Two long bearers on top of a driverless vehicle carry a hospital cart by its flat steel underside. Each bearer needs a surface that grips the cart and doesn't mark it. 300 a year.

The bearer is an aluminium bar, 78 x 1,180 mm with 12 mm corner radii. Six countersunk M4 screws hold it down, on its long centre line at 100, 300 and 500 mm either side of the middle. Their heads are 9 mm across and flush with the bar. They go in last, from above, after your part is on the bar.

A cart's underside passes 20.7 mm above the bar when the vehicle drives in; keep at least 12 mm of that free. The cart weighs 500 kg on both bearers together and is braked at up to 1.5 m/s². Expect disinfectant, water and daily wiping.

Braking at 1.5 m/s² asks for a friction of only 0.15, which rubber gives with a wide margin. I choose EPDM because it stands water and most disinfectants.

The pressure is low: 2,450 N on 78 x 1,180 mm is 0.027 MPa. So plain 5 mm sheet will do, and it leaves 15.7 mm under a cart. It is cut to the bar's outline, corners included, so no edge overhangs to be peeled up in wiping. Cutting from sheet needs no mould.

The strip is bonded to the bar first. Six holes of 9.5 mm let the 9 mm screw heads pass through the rubber on to their countersinks. The heads then lie 5 mm below the surface, where they can't touch the cart.

The model, in CadQuery:

```python
"""Load strip."""

import cadquery as cq

STRIP_L = 1180
STRIP_W = 78
STRIP_T = 5
STRIP_R = 12
STRIP_SCREWS, COUNTERSINK = [-500, -300, -100, 100, 300, 500], 9

result = (
    cq.Workplane("XY")
    .box(STRIP_W, STRIP_L, STRIP_T, centered=(True, True, False))
    .edges("|Z")
    .fillet(STRIP_R)
    .faces(">Z")
    .workplane(origin=(0, 0, STRIP_T))
    .pushPoints([(0, y) for y in STRIP_SCREWS])
    .hole(COUNTERSINK + 0.5)  # the screws come out through the rubber
)
```
